A robot's spray jet pitches between two supports on a turntable, from 2° below level to 30° up; one part provides both, 150 a year. Datum: the turntable's top centre, x forward. M4 screws hold the part at x = −28 and 21, y = ±65. The pitch axis lies at x = −6, 56 mm up. The jet's body is 99.2 mm wide over its bushes, and a 25 mm pin enters from each side. Measured from that axis, the left side takes M4 screws at ±20, ±11 and M3 at ±23, −28; the right M3 at ±23, 8; both M3 at ±26, 24. A 7 mm grommet sits on the left, at x = 13 and 14 up from the turntable's centre. At its lowest the 12 mm jet tube, 30 mm above the axis, rests on a 4.5 mm high rubber cap on this part. Someone may pull the nozzle down with 100 N, 392 mm ahead of the axis.

The two supports must stay in line under a hard pull, so I join them by a front wall and fold all of it from one 3 mm sheet of S235: front, two sides and two feet, with four bends. Milling it from a block would waste nearly all the metal.

The sides stand 100 mm apart inside, which leaves 0.4 mm of play at each bush. The front wall is 74 mm high. With its rubber cap it meets the tube at 78.5 mm, just where the tube lies at 2° below level.

The feet turn outward, so a driver reaches their screws beside the jet. A 100 N pull tips the part about its front edge and loads each rear screw with about 270 N. The foot bends over 12 mm; if 30 mm of its length helps, that is 270 × 12 / 45 = 72 MPa, against a yield of 235.

Steel of 3 mm also holds the M3 and M4 threads directly, without nuts inside.

The part in FreeCAD (millimetres):

```python
"""Turret yoke."""

import FreeCAD as App
import Part
from FreeCAD import Vector

SERVO_MOUNT_SCREWS = [(x, y) for x in (-11, 11) for y in (-20, 20)]
YOKE_T, YOKE_Y, YOKE_X, YOKE_H, YOKE_FOOT = 3, 50, (-38, 31), (74, 86), 73
YOKE_SCREWS = [(x, y) for x in (-28, 21) for y in (-65, 65)]
PITCH_AT = (-6, 56)  # from the turntable's middle
LEAD_WAY = (13, 14, 7)
CHEEK_SCREWS = [(x, 8) for x in (-23, 23)]
CORNER_SCREWS = [(x, 24) for x in (-26, 26)]
COVER_SCREWS = [(x, -28) for x in (-23, 23)]
PITCH_BUSH = (25, 28, 11)
CLEAR = {3: 3.4, 4: 4.5, 5: 5.5, 6: 6.6, 8: 9}
X, Y, Z = Vector(1, 0, 0), Vector(0, 1, 0), Vector(0, 0, 1)

RADIUS = YOKE_T  # inside the bends
OUTER = RADIUS + YOKE_T
YOKE_OUT, PIN_SEAT = YOKE_Y + YOKE_T, PITCH_BUSH[0]


def bend(centre, way, length, quarter):
    """A quarter of a tube around the bend's axis, kept where it lies in the box."""
    tube = Part.makeCylinder(OUTER, length, centre, way).cut(Part.makeCylinder(RADIUS, length, centre, way))
    return tube.common(quarter)


def wall_places(side, points):
    """Places on the outside of the yoke's wall, measured from the pitch axis."""
    return [(Vector(PITCH_AT[0] + x, side * YOKE_OUT, PITCH_AT[1] + z), Y * -side) for x, z in points]


# Front wall, between its two bends
front_y = YOKE_Y - RADIUS
front = Part.makeBox(YOKE_T, 2 * front_y, YOKE_H[0], Vector(YOKE_X[1], -front_y, 0))

# Side wall, cut back to the front bend and the foot's bend
side_x = YOKE_X[1] - RADIUS
slope_z = YOKE_H[0] + RADIUS * (YOKE_H[1] - YOKE_H[0]) / 8
outline = [Vector(x, YOKE_Y, z) for x, z in (
    (YOKE_X[0], OUTER), (side_x, OUTER), (side_x, slope_z),
    (YOKE_X[1] - 8, YOKE_H[1]), (YOKE_X[0] + 5, YOKE_H[1]), (YOKE_X[0], YOKE_H[1] - 5))]
wall = Part.Face(Part.makePolygon(outline + outline[:1])).extrude(Y * YOKE_T)

# Bend from the front wall to the side wall
corner_h = YOKE_H[0] - OUTER
corner_at = Vector(side_x, front_y, OUTER)
corner = bend(corner_at, Z, corner_h, Part.makeBox(OUTER, OUTER, corner_h, corner_at))

# Bend from the side wall to the foot
heel_l = side_x - YOKE_X[0]
heel = bend(Vector(YOKE_X[0], YOKE_Y + OUTER, OUTER), X, heel_l,
            Part.makeBox(heel_l, OUTER, OUTER, Vector(YOKE_X[0], YOKE_Y, 0)))

foot = Part.makeBox(YOKE_X[1] - YOKE_X[0], YOKE_FOOT - YOKE_Y - OUTER, YOKE_T,
                    Vector(YOKE_X[0], YOKE_Y + OUTER, 0))

half = [wall, corner, heel, foot]
other_half = [s.mirror(Vector(0, 0, 0), Y) for s in half]
yoke = front.multiFuse(half + other_half).removeSplitter()

LEAD_PORT = (Vector(LEAD_WAY[0], YOKE_OUT, LEAD_WAY[1]), Y * -1)
YOKE_HOLES = {
    3: wall_places(1, COVER_SCREWS + CORNER_SCREWS) + wall_places(-1, CHEEK_SCREWS + CORNER_SCREWS),
    4: wall_places(1, [p[::-1] for p in SERVO_MOUNT_SCREWS]),
    PIN_SEAT: [place for side in (1, -1) for place in wall_places(side, [(0, 0)])],
    LEAD_WAY[2]: [LEAD_PORT],
}

holes = [Part.makeCylinder(CLEAR[4] / 2, YOKE_T, Vector(x, y, 0)) for x, y in YOKE_SCREWS]
for d, places in YOKE_HOLES.items():
    for point, way in places:
        holes.append(Part.makeCylinder(d / 2, YOKE_T, point, way))

result = yoke.cut(holes).removeSplitter()
Part.show(result)
```
